Spray must not get up between the drone's hood and the deck that carries its electronics, and the hood must not rattle there. Design the seal; we need 100 a year.

Take the deck's centre and top face as datum. The hood's outline at its rim, 54 mm below that face, has corners at (206, ±42) and (243, ±34) mm, repeated every 60 degrees. At deck height the hood's inner face lies 4.8 mm inside this outline and leans inward at 3 degrees. The deck's edge lies 6 mm inside the outline. Arched openings in the hood, for the arms, end 1 mm below the deck's top.

The hood is lowered from above and held by four screws elsewhere, so the seal should push back only lightly. Temperatures run from -20 to +50 °C.

The gap between deck and hood is only 1.2 mm, but it runs round 24 corners. A strip would need joints or tight bends at each, so I cut one closed ring from 4 mm foam sheet with the laser. The foam is a soft closed-cell EPDM: open cells would soak up the spray, and EPDM stays springy from -20 to +50 °C. It must contain no chloroprene, which gives off hydrogen chloride under the laser.

It lies on top of the deck, above the arm openings. Its outer edge follows the hood's outline 3.5 mm inside it, so the wall squeezes it by 1.3 mm at the bottom and 1.5 mm at the top. That is soft enough for four screws and steadies the hood all round.

The ring is 5.5 mm wide: 3 mm rests on the deck for the adhesive, and 2.5 mm overhangs to meet the wall. Because the wall leans, the hood touches the foam only over about the last 30 mm of its way down and doesn't drag it off.

The model, in build123d:

```python
"""Canopy gasket."""

from build123d import *

ARMS = 6
ARM_ANGLES = [360 / ARMS * k for k in range(ARMS)]
STAR = [(206, 42), (243, 34)]  # root and tip of one lobe of the body's outline
GASKET_W, GASKET_T, GASKET_INSET = 5.5, 4, 3.5  # it steadies the canopy and stops spray
CUT = Mode.SUBTRACT


def star(inset=0, corner=0):
    """The body's six-lobed outline."""
    lobe = [(x, -y) for x, y in STAR] + STAR[::-1]
    with BuildSketch() as sketch:
        Polygon(*[Vector(p).rotate(Axis.Z, a) for a in ARM_ANGLES for p in lobe], align=None)
        if inset:
            offset(amount=-inset, kind=Kind.INTERSECTION)
        if corner:
            fillet(sketch.vertices(), corner)
    return sketch.sketch


with BuildPart() as gasket:
    extrude(star(GASKET_INSET, 2), GASKET_T)
    extrude(star(GASKET_INSET + GASKET_W, 2), GASKET_T, mode=CUT)

result = gasket.part
```
